A linear axis on a dispensing machine's bridge faces the user, and its screw and rails need a lid against splashes. The carriage, 80 mm long, wraps round the lid's edges and travels 200 mm along the axis.

Heights are from the back of the axis base, widths from its centre line.
- Two end plates, each 12 mm thick, stand 378 mm apart. Their tops are at height 55, with M3 threads in mid-thickness at ±17.5. From ±28 to ±42 they step down to height 46.
- The carriage's top face is at height 45. Its two ears rise to 64, and their inner faces are at ±42.
- Buffers reach height 44 at ±36.

The lid is wiped with solvent. We need 100 a year. The machine's second axis has the same cross-section with 262 mm between its plates.

One constant section serves both axes, so an extrusion die covers two lengths. This one is sawn to 402 mm, which reaches over both end plates.

The wall is 2 mm thick. The middle is flat, 58 mm wide, and lies on the plates at height 55. Outside it both edges slope down by 8 mm to ±40. That leaves 2 mm to the carriage's ears, and splashes on the front run off past the gap. The lowest edge is at height 47.4: 1.4 mm above the plates' steps, 3.4 mm above the buffers and 2.4 mm above the carriage. The slopes also stiffen the long free span.

Two fine grooves, 0.3 mm deep, run along the screw lines at ±17.5 and guide the drill. Four 3.4 mm holes take M3 screws. 6063 extrudes cleanly.

CAD program (CadQuery, mm):

```python
"""X cover."""

import cadquery as cq

SIDES = (-1, 1)
CLEAR = {3: 3.4, 4: 4.5, 5: 5.5, 6: 6.6, 8: 9}
END_T = 12
COVER_W, COVER_T, COVER_FLAT, COVER_HALF, COVER_DROP, COVER_SCREW_V = 55, 2, 29, 40, 8, 17.5
X_LENGTH = 378


def both_sides(half):
    """The corners of a symmetric outline from those of its right half."""
    return half + [(-x, y) for x, y in half[::-1]]


COVER_TOP = COVER_W + COVER_T
COVER_SECTION = both_sides([
    (COVER_SCREW_V - 0.6, COVER_TOP),
    (COVER_SCREW_V, COVER_TOP - 0.3),
    (COVER_SCREW_V + 0.6, COVER_TOP),
    (COVER_FLAT, COVER_TOP),
    (COVER_HALF, COVER_TOP - COVER_DROP),
    (COVER_HALF - 1.2, COVER_TOP - COVER_DROP - 1.6),
    (COVER_FLAT - 0.7, COVER_W),
])


def cover_screws(length):
    return [(u, s * COVER_SCREW_V) for u in (-END_T / 2, length + END_T / 2) for s in SIDES]


length = X_LENGTH

screw_holes = (
    cq.Workplane("XY", origin=(0, 0, COVER_TOP))
    .pushPoints(cover_screws(length))
    .circle(CLEAR[3] / 2)
    .extrude(-COVER_T)
)

cover = (
    cq.Workplane("YZ", origin=(-END_T, 0, 0))
    .polyline(COVER_SECTION)
    .close()
    .extrude(length + 2 * END_T)
    .cut(screw_holes)
)

result = cover
```
